This part hangs from the front of a robot's turning shoulder and does two jobs: it shows the zero of the base axis, and it stops the shoulder against a fixed pin if the controller fails, beyond ±170° but before ±175°. With heights from the foot and radii from the base axis, the shoulder's front face is at radius 63 mm and its lower edge at 195 mm; a seat there, 26 mm wide and 2 mm deep, runs from that edge up to 216 mm, with M3 threads 7 mm to each side at 202 and 211 mm. The pin, opposite the zero, is 8 mm thick at radius 66.5 mm and ends at 193.5 mm; a fixed collar, of radius 61.5 mm at its top and 61.9 mm at a height of 184 mm, reaches 192 mm, a fixed lug with a 4 mm key slot is 182 mm high and ends at radius 74 mm, the drive can push with 150 N m and turn the arm at 250°/s with 3 kg at 855 mm from the base axis, and 200 are needed yearly.

At the pin, 150 N m is 150 / 0.0665 = 2.3 kN, so I mill this from C45 bar rather than aluminium.

The block is 26 × 32 × 13 mm. Its upper part fills the 2 mm seat, whose sides take the push. But the pin meets the rib some 15 mm below their middle, so 2.3 kN also twists the block with 34 N m. Besides the push, the sides hold about 29 N m of twist before the shoulder's cast aluminium yields; the friction of the four M3 screws adds some 20 N m, so the stop counts on them being tight. Their heads are sunk 3.2 mm.

Below the shoulder the back is cut away to a rib 7 mm wide. Rib and pin touch when their middles are 3.5 + 4 = 7.5 mm apart, which at radius 66.5 is 6.5°, so the stop comes at about 173.5°. The rib starts at radius 63, at least 1.1 mm outside the collar. The 2.5 mm front plate passes 1 mm outside the pin.

As drawn, the stop holds the drive's push, but not an arm that runs in at full speed. At 250°/s, 3 kg at 855 mm moves at 3.7 m/s and carries 21 J. To stop it by 175° leaves 1.5°, or 1.7 mm at the pin, which takes 12 kN besides the drive's 2.3 kN; the arm's own mass adds to that. Even spread over the whole 18 × 2 mm side of the seat, 14 kN is about 400 MPa, and the shoulder's cast aluminium yields at about 200 MPa. The 12 kN also counts on something that gives way evenly over the 1.7 mm: steel on steel hardly gives, so the blow is harder still, and the 9.6 mm between collar and front plate leave no room for a much thicker pin. No form of this block cures that on the given seat and pin. Even a buffer that used the whole 5° from 170° to 175° would have only 5.8 mm at the pin: the 21 J then take 3.6 kN, or 5.9 kN with the drive's push, and the arm's own share is still to come. The pin meets the rib some 15 mm below the middle of the seat's sides, so 5.9 kN twists the block with about 90 N m. At 200 MPa the sides hold 200 × 2 × 9 × 9, or 32 N m, and the friction of the four M3 screws adds some 20 N m.

So I put the choice to the lead engineer. One way is a separate stop further out from the axis, with seats of its own in the shoulder and the pedestal, and a buffer that takes up the 21 J and the arm's own share before 175° while it holds the drive's push. The other is a lower top speed, or more than 5° for stopping, still with a buffer. I advise the first, as it keeps the arm's speed and range. Until this is settled the part must not go into a robot: its stop is at radius 66.5 mm, with no buffer, and holds the drive's push alone.

The lower end is 2 mm above the lug, and the front is flush with it. A 4 mm slot, 1.5 mm deep, runs down the front to meet the lug's slot, so one key lines up both. The piece is painted except where it seats.

CAD program (FreeCAD, mm):

```python
"""Pointer of J1, the base axis. z = 0 is its front face, at radius 74, and z runs in toward the axis; y is up, from a height of 200."""

import FreeCAD as App
import Part
from FreeCAD import Vector

MARK_W, MARK_DEPTH = 4, 1.5  # each axis has two slots that a key brings into line, to set its encoder's zero
CLEAR = {2.5: 2.9, 3: 3.4, 4: 4.5, 5: 5.5, 6: 6.6, 8: 9}


def four(u, v, about=(0, 0)):
    return [(about[0] + a * u, about[1] + b * v) for a, b in ((1, 1), (-1, 1), (-1, -1), (1, -1))]


def oblong(u0, u1, v0, v1, r, z0, z1):
    """A block from z0 to z1 with its upright edges rounded."""
    block = Part.makeBox(u1 - u0, v1 - v0, z1 - z0, Vector(u0, v0, z0))
    upright = [e for e in block.Edges if e.BoundBox.ZLength > (z1 - z0) / 2]
    return block.makeFillet(r, upright)


J1_MARK_X = 74
SHOULDER_Z = 195
SHOULDER_FRONT = 63
POINTER_Z, POINTER_SUNK, POINTER_W, POINTER_H, POINTER_FRONT_T, RIB_W = 200, 2, 26, 32, 2.5, 7
POINTER_T = J1_MARK_X - SHOULDER_FRONT + POINTER_SUNK
POINTER_SCREWS, POINTER_SINK = four(7, 4.5, (0, 6.5)), 3.2
POINTER_STEP = SHOULDER_Z - POINTER_Z - 0.5

pointer = oblong(-POINTER_W / 2, POINTER_W / 2, -POINTER_H / 2, POINTER_H / 2, 3, 0, POINTER_T)

pointer = pointer.cut(oblong(-20, 20, -22, POINTER_STEP, 4, POINTER_T - POINTER_SUNK, POINTER_T))
for u0, u1 in ((-20, -RIB_W / 2), (RIB_W / 2, 20)):
    pointer = pointer.cut(oblong(u0, u1, -22, POINTER_STEP, 2.5, POINTER_FRONT_T, POINTER_T - POINTER_SUNK))

for x, y in POINTER_SCREWS:
    pointer = pointer.cut(Part.makeCylinder(CLEAR[3] / 2, POINTER_T, Vector(x, y, 0)))
    pointer = pointer.cut(Part.makeCylinder(6 / 2, POINTER_SINK, Vector(x, y, 0)))

# the mark runs from a round end at the middle out through the lower edge
mark_length = POINTER_H / 2 + 1
pointer = pointer.cut(Part.makeBox(MARK_W, mark_length, MARK_DEPTH, Vector(-MARK_W / 2, -mark_length, 0)))
pointer = pointer.cut(Part.makeCylinder(MARK_W / 2, MARK_DEPTH, Vector(0, 0, 0), Vector(0, 0, 1), 180))

result = pointer.removeSplitter()
Part.show(result)
```
